One corner post of a welded robot pedestal also carries the cabinet door. Datum: the post's lower end, at its front corner beside the door opening; x runs away from the opening, y to the rear, z up.

A foot plate closes the post at z = 0, all but a 22 mm vent hole at x = 40, y = 80, and a top plate closes it at z = 960. Rails 80 mm square butt against it at z = 242 and 920: one pair on the face x = 0, flush with the front, the other pair on the rear face, flush with both sides. There is room for 100 mm in x and 200 mm in y.

The door weighs about 7 kg. Its two hinges have their pins at x = -1.5, centred at z = 358 and 795. Each leaf is 6 mm thick, with countersunk holes for M6 x 16 screws 18.5 mm from the pin and 18 mm above and below its centre. The robot loads the post with 20 kN up or down. 150 a year.

Rails 80 mm square that end flush on both sides call for a post 80 mm wide. I take standard 80 x 160 mm rectangular tube in S235 with a 6 mm wall, sawn to 960 mm. It needs no forming, and its flat faces let the rails butt square for welding. Its section is about 2,700 mm², so 20 kN makes only 7 MPa.

The wall also has to hold the hinge screws. At 6 mm it gives an M6 thread one diameter of length, ample for a 7 kg door, so no nuts or inserts are needed inside a tube that has plates welded over both ends.

Four holes are drilled and tapped through the front wall only. They lie 17 mm from the opening's edge, at 340, 376, 777 and 813 mm above the foot, where the hinge leaves put them. The M6 x 16 screws pass the leaf and reach right through the wall.

CAD program (FreeCAD, mm):

```python
"""Hinge post. The origin is the middle of its lower end; the brief's datum, the front corner beside the opening, is at x = -40, y = -80."""

import FreeCAD as App
import Part
from FreeCAD import Vector

HEIGHT = 1000
PLATE = 20
POST, POST_AT = (80, 160, 6), (346, 315)  # wall
OPEN_X = 2 * POST_AT[0] - POST[0]
FACE_Y = POST_AT[1] + POST[1] / 2
DOOR_GAP = 3
HINGE_AT = (OPEN_X / 2 - DOOR_GAP / 2, -FACE_Y - 7)
HINGE_LEVELS = (378, 815)
HINGE_HOLES = (18.5, 18)


def rounded_bar(wide, high, radius, length):
    bar = Part.makeBox(wide, high, length, Vector(-wide / 2, -high / 2, 0))
    return bar.makeFillet(radius, [e for e in bar.Edges if e.BoundBox.ZLength > length / 2])


def make_tube(wide, high, wall, length):
    outside = rounded_bar(wide, high, 1.5 * wall, length)
    inside = rounded_bar(wide - 2 * wall, high - 2 * wall, 0.5 * wall, length)
    return outside.cut(inside)


def make_post():
    return make_tube(*POST, HEIGHT - 2 * PLATE)


def hinge_screws(side):
    """x and z of the hinges' screws: side 1 in the post, -1 in the door."""
    return [(HINGE_AT[0] + side * HINGE_HOLES[0], z + k * HINGE_HOLES[1]) for z in HINGE_LEVELS for k in (-1, 1)]


post = make_post()
for x, z in hinge_screws(1):
    post = post.cut(Part.makeCylinder(6 / 2, POST[2] + 1, Vector(x - POST_AT[0], -POST[1] / 2, z - PLATE), Vector(0, 1, 0)))

result = post
Part.show(result)
```
